An optical code disc has to be fixed to the rear end of a motor shaft. Sizes are in mm, measured forward from the shaft's end.

The shaft is 4.99 across up to a shoulder at 5.8, which is 6.8 across. A flat, 2 from the axis, runs from the end to 4.2. An M2.5 x 3 set screw is to bear on it, with its axis at 2.3.

The disc is polyester film, 25.4 across and 0.18 thick, with a bore of 10.02. Its front face must lie at 4.8, and it is glued. A fork-shaped read head reaches over the disc from outside, in to a radius of 9. A fixed cover lies 1.5 behind the shaft's end.

Speed is up to 10,400 rpm, and the only torque is that of the disc's own inertia. The disc's lines are read at a fine pitch, so it must run true. 10,000 a year.

Running true matters more than strength here. The bore of 5 and the disc's seat of 10 are therefore cut in one chucking, from 6061 bar. Aluminium is light, turns cleanly and still holds a small thread.

The hub is 5.8 long and stops on the shaft's shoulder, which fixes the disc's height without any setting. Its flange is 14 across and 1 thick. The film is glued under it, on a ring 2 wide, with its face at 4.8. The flange stays 2 inside the read head's fork.

The wall between bore and seat is 2.5 thick, enough for a short M2.5 thread. With its tip on the flat, the 3 mm screw ends level with the hub's outside, so nothing sticks out to catch.

Small chamfers of 0.3 help the hub onto the shaft and the disc onto the hub. The screw's hole is drilled and tapped from one side only, in a jig.

The part in FreeCAD (millimetres):

```python
"""Encoder hub. Carries the code disc under its flange.

The part's z = 0 is the shaft's end, and z runs forward. TAIL_Z, HUB_TOP and SET_SCREW_Z are measured from a plane 3 behind that end.
"""

import FreeCAD as App
import Part
from FreeCAD import Vector

SCREW_D = 2.5
TAIL_Z = 3
HUB_TOP = 8.8
HUB_D, HUB_BORE, HUB_FLANGE_D, HUB_FLANGE_T = 10, 5, 14, 1
SET_SCREW_Z = 5.3


def turned(corners):
    """A body of revolution about z through corners (r, z)."""
    points = [Vector(r, 0, z) for r, z in corners]
    profile = Part.Face(Part.makePolygon(points + points[:1]))
    return profile.revolve(Vector(0, 0, 0), Vector(0, 0, 1), 360)


hub, bore, top = HUB_D / 2, HUB_BORE / 2, HUB_TOP - TAIL_Z
part = turned([(bore, 0), (hub - 0.3, 0), (hub, 0.3), (hub, top - HUB_FLANGE_T), (HUB_FLANGE_D / 2, top - HUB_FLANGE_T), (HUB_FLANGE_D / 2, top),
               (bore + 0.3, top), (bore, top - 0.3)])
part = part.cut(Part.makeCylinder(SCREW_D / 2, HUB_D, Vector(0, 0, SET_SCREW_Z - TAIL_Z), Vector(-1, 0, 0)))

result = part
Part.show(result)
```
